Fifty a year are needed of this part, the first bone of a motor-driven prosthetic finger. It turns from -30 to 60 degrees about the knuckle.

Datum: the knuckle axis; x to the tip, z out of the back, y sideways from the finger's middle.
- Knuckle: a fixed lug from y = -0.1 to 4 holds a ground pin, 2 mm thick and 10 mm long.
- Drive: a push link on a bushed M2 screw at x = 0.3, z = 7.5. The bush stands on a face at y = 3, and the link's middle is at y = 1.35. Up to 47 N.
- Next bone: pivots on an M2 screw at x = 33, z = -11.8; its eye fills y = -2.9 to 1.3. It turns from -25 to 80 degrees, and the rear edge of its back stands 15 mm from the screw.
- A coupler, y = -2.9 to -0.4, crosses from (-1.5, -10.5) to (32, -1.5) in x and z.
- A second coupler hangs on a bushed M2 screw at x = 35.6, z = -8.1, on a face at y = 4.
- Fingers stand 15.7 mm apart.

The space inside this bone belongs to its neighbours, so it is built in layers along y, under a domed back.

At the knuckle two cheeks, 2.9 and 2.4 mm thick, straddle the fixed lug with 0.3 mm on each side. Both are reamed in line to 2.03 mm, so that they turn freely on the pin.

The link pushes beside the driven cheek, not in its plane, and would bend it. A 4.6 mm boss carries the screw, and a 1.3 mm gusset on the cheek's inner face ties the boss to the domed back. I estimate 33 MPa there at 47 N, against 45 for printed PLA; this is to be tested.

At the far end two lugs hold the next bone's screw. Both have 1.7 mm pilots, so that the screw threads into each and cannot pinch the eye. A bridge under the coupler joins them.

It is printed in PLA, belly down, which keeps the dome clean and the cheeks upright. Only the far lugs reach the bed, so the dome and the knuckle's cheeks need supports beneath them.

The part in build123d (millimetres):

```python
"""Proximal phalanx. The origin lies 28.5 mm behind the knuckle axis and 27.5 mm below it."""

import cmath
import math
from build123d import *

X = Vector(1, 0, 0)
Y = Vector(0, 1, 0)
UP = (Align.CENTER, Align.CENTER, Align.MIN)
PILOT = 1.7  # an M2 screw forms its own thread in this; in both lugs of a fork, so that it cannot pinch the eye between them
PIN_L = 10
PIN_EASY = 2.03
FINGER_PITCH = 15.7
NEAR, MID, KEEL, FAR = (-6.1, -3.2), (-2.9, -0.4), (-0.1, 4), (4.3, 6.7)  # the layers of a finger along y
SIDE_PLAY = 0.3
EYE_HUB_R, EYE_HUB_END = 2, 1.3  # lengthens the bores of the middle phalanx
KNUCKLE = (28.5, 27.5)
MIDDLE_JOINT = (61.5, 15.7)
DRIVE_PIN = (28.8, 35)
TIP_ROOT = (64.1, 19.4)
EYE = 2.7
LUG = 2.9
SMALL_EYE = 2.3
KNUCKLE_CHEEK = (FAR[1] - PIN_L, MID[1])  # the near half of the knuckle's fork
CHEEK_NEAR = -5.1
DRIVE_BOSS = (3, 7.8)
DRIVE_GUSSET = [(36.5, 32.4, 0), (35, 36.5, 0)]  # ties the link's boss to the domed back, on the inner face of the cheek
SCOOP = 17.2
PROXIMAL_LIP = 57
PROXIMAL_ROWS = [(32.8, 6.4, 33.0, 38.9), (41, 6.6, 31.3, 37.2), (50, 6.6, 29.4, 34.9), (59, 6.3, 27.2, 32.5)]  # x, half width, underside, top


def outline(spots):
    """The face inside a string drawn anticlockwise round circles (u, v, r); r = 0 is a corner, r < 0 a hollow."""
    spots = [(complex(u, v), r) for u, v, r in spots]
    normals = []
    for (a, ra), (b, rb) in zip(spots, spots[1:] + spots[:1]):
        k = (ra - rb) / abs(b - a)
        normals.append((b - a) / abs(b - a) * complex(k, -math.sqrt(1 - k * k)))
    edges, point = [], lambda c: (c.real, c.imag)
    for k, (c, r) in enumerate(spots):
        (after, ra), come, go = spots[(k + 1) % len(spots)], normals[k - 1], normals[k]
        if r:
            sweep = cmath.phase(go / come) % math.copysign(math.tau, r)
            edges.append(Edge.make_three_point_arc(*(point(c + r * n) for n in (come, come * cmath.rect(1, sweep / 2), go))))
        edges.append(Edge.make_line(point(c + r * go), point(after + ra * go)))
    return Face(Wire(edges))


def layer(spots, lane, mode=Mode.ADD):
    """An outline in (x, z), between two values of y."""
    extrude(Plane.XZ.offset(-lane[0]) * outline(spots), lane[1] - lane[0], dir=Y, mode=mode)


def facing(point, way):
    return Plane(Vector(point), z_dir=Vector(way)).location


def rod(start, along, d, length, mode=Mode.ADD):
    with Locations(facing(start, along)):
        Cylinder(d / 2, length, align=UP, mode=mode)


def drill(holes):
    for hole in holes:
        rod(*hole, mode=Mode.SUBTRACT)


def cross_hole(pin, d, start, end):
    """A hole along y on a pin (x, z)."""
    return (pin[0], start, pin[1]), Y * math.copysign(1, end - start), d, abs(end - start)


def scoop(pin, r):
    drill([cross_hole(pin, 2 * r, -FINGER_PITCH / 2, FINGER_PITCH / 2)])


def shell(rows):
    """The domed back of a phalanx."""
    faces = []
    for x, half, low, top in rows:
        side = low + 1
        dome = Edge.make_ellipse(half, top - side, Plane((x, 0, side), x_dir=Y, z_dir=X), 0, 180)
        faces.append(Face(Wire([dome, *Wire.make_polygon([(x, -half, side), (x, -half, low), (x, half, low), (x, half, side)], close=False).edges()])))
    loft(faces)


HUB_ROOM, HUB_LANE = EYE_HUB_R + SIDE_PLAY, (KEEL[0], EYE_HUB_END + SIDE_PLAY)
PROXIMAL_HOLES = [cross_hole(KNUCKLE, PIN_EASY, FAR[1], KNUCKLE_CHEEK[0]), cross_hole(DRIVE_PIN, PILOT, *DRIVE_BOSS[::-1]), cross_hole(TIP_ROOT, PILOT, KEEL[1], KEEL[0]),
                  cross_hole(MIDDLE_JOINT, PILOT, NEAR[0], KEEL[1])]

belly = [(45, 22, 0), (55.8, 15.4, 2), (*MIDDLE_JOINT, LUG)]
throat = [(52.2, 22.3, -1.5), (49.5, 31, 0)]
with BuildPart() as part:
    shell(PROXIMAL_ROWS)
    scoop(MIDDLE_JOINT, SCOOP)
    split(bisect_by=Plane.YZ.offset(PROXIMAL_LIP), keep=Keep.BOTTOM)
    layer([(*KNUCKLE, LUG + 0.2), (39, 31.9, 0), (35, 35.5, 0), (*DRIVE_PIN, EYE)], FAR)
    layer([(*KNUCKLE, LUG + 0.2), (39, 31.9, 0), (35, 35.5, 0)], KNUCKLE_CHEEK)
    rod(*cross_hole(DRIVE_PIN, 2 * SMALL_EYE, *DRIVE_BOSS))
    layer([(*DRIVE_PIN, SMALL_EYE), *DRIVE_GUSSET], (DRIVE_BOSS[0], FAR[0]))
    layer([(36.5, 33, 0), *belly, (*TIP_ROOT, SMALL_EYE + 0.1), *throat], KEEL)
    layer([(*MIDDLE_JOINT, HUB_ROOM), (58.6, 9, 0), (70, 9, 0), (70, 16.5, 0)], HUB_LANE, Mode.SUBTRACT)
    layer([(45, 31, 0), *belly, *throat], (CHEEK_NEAR, NEAR[1]))
    layer([(51, 17.2, 0), belly[1], (58.4, 13.3, 0), (58.4, 17.2, 0)], (NEAR[1], KEEL[0]))  # bridge under the coupler
    rod(*cross_hole(MIDDLE_JOINT, 2 * EYE, NEAR[0], CHEEK_NEAR))
    drill(PROXIMAL_HOLES)

result = part.part
```
